In a load port's door, a sliding yoke turns two keys that unlatch a wafer pod. This lever joins one key's shaft to the yoke.

Datum: the shaft's axis and the outer face of its bearing housing; heights go outward.

- Shaft: 7.98 mm, ends at height 8, with a 3 mm cross hole at height 4 for a hardened pin 14 long. At mid turn this hole lies along the yoke's travel.
- Bearing: flush with the face. Only its inner ring turns, 10.6 outside.
- Yoke: its outer face lies at height 0. It slides 48 mm in a straight line, with a slot at right angles to its travel.
- A roller runs in that slot on a headed pin, whose spigot, 5 across and 6 long, has its shoulder at height 1.
- The full slide must turn the shaft by 90°, evenly about the middle.
- Worst load: 196 N from the yoke on one stuck key; the load reverses in every cycle.
- Free height: 15 mm.
- 800 a year.

A slide of 24 to each side must swing the lever by 45° to each side, so the roller sits 24 × √2 = 33.9 mm from the shaft.

At mid turn the stuck key takes 196 N × 33.9 mm = 6.7 N·m. The hub, 16 across and 6 thick, is weakest through the cross pin's hole. There the modulus is 3 × (16³ − 8³) / (6 × 16) = 112 mm³, which gives 59 MPa. The arm, 10 wide, sees about 51 MPa where it leaves the hub's 4.5 fillets. Stainless 303 takes both with ease, and holds two pressed pins under a load that reverses.

The body lies between heights 1 and 7, so it swings 1 mm clear of yoke and housing. Only a boss 10.5 across reaches down to 0.2, and it faces nothing but the bearing's inner ring.

The lever is milled from plate. Shaft bore and roller pin's hole are reamed in one holding, since their distance sets the angle. The cross hole follows in a jig.

The model, in build123d:

```python
"""Key lever."""

import math
from build123d import *

KEY_STROKE = 48
PRESS = 0.02
LEVER_PIN = 5
JOURNAL = 8
RING_D = 10.5
LEVER_T = 6
LEVER_HUB = 16
LEVER_FLOAT = 0.2
X, Y, Z = Vector(1, 0, 0), Vector(0, 1, 0), Vector(0, 0, 1)
CUT = Mode.SUBTRACT


def facing(point, out, along=None):
    """A place whose z points along out, and whose x along along."""
    return Location(Plane(point, x_dir=along or (Y if abs(out.X) > 0.5 else X), z_dir=out))


KEY_THROW = KEY_STROKE / 2


def boss(d, start, way, length, mode=Mode.ADD):
    with Locations(facing(start, way)):
        Cylinder(d / 2, length, align=(Align.CENTER, Align.CENTER, Align.MIN), mode=mode)


def bore(d, start, way, length):
    boss(d, start, way, length, CUT)


def pin_hole(turn, z):
    """For the cross pin of a hub that is turned by so many degrees."""
    way = Y.rotate(Axis.Z, turn)
    bore(3 - PRESS, Vector(0, 0, z) - way * LEVER_HUB, way, 2 * LEVER_HUB)


def hub_corners(outline):
    return outline.vertices().filter_by_position(Axis.X, 1, LEVER_HUB / 2 - 0.5)


throw = KEY_THROW
pin = LEVER_PIN

reach = math.hypot(throw, throw)
with BuildPart() as arm:
    with BuildSketch(Plane.XY.offset(1)) as outline:
        Circle(LEVER_HUB / 2)
        SlotCenterPoint((reach / 2, 0), (reach, 0), 2 * pin)
        fillet(hub_corners(outline), 4.5)
    extrude(amount=LEVER_T)
    boss(RING_D, (0, 0, LEVER_FLOAT), Z, 1 - LEVER_FLOAT)
    bore(JOURNAL, (0, 0, 0), Z, LEVER_T + 1)
    bore(pin - PRESS, (reach, 0, 0), Z, LEVER_T + 1)
    pin_hole(0, 1 + LEVER_T / 2)

result = arm.part
```
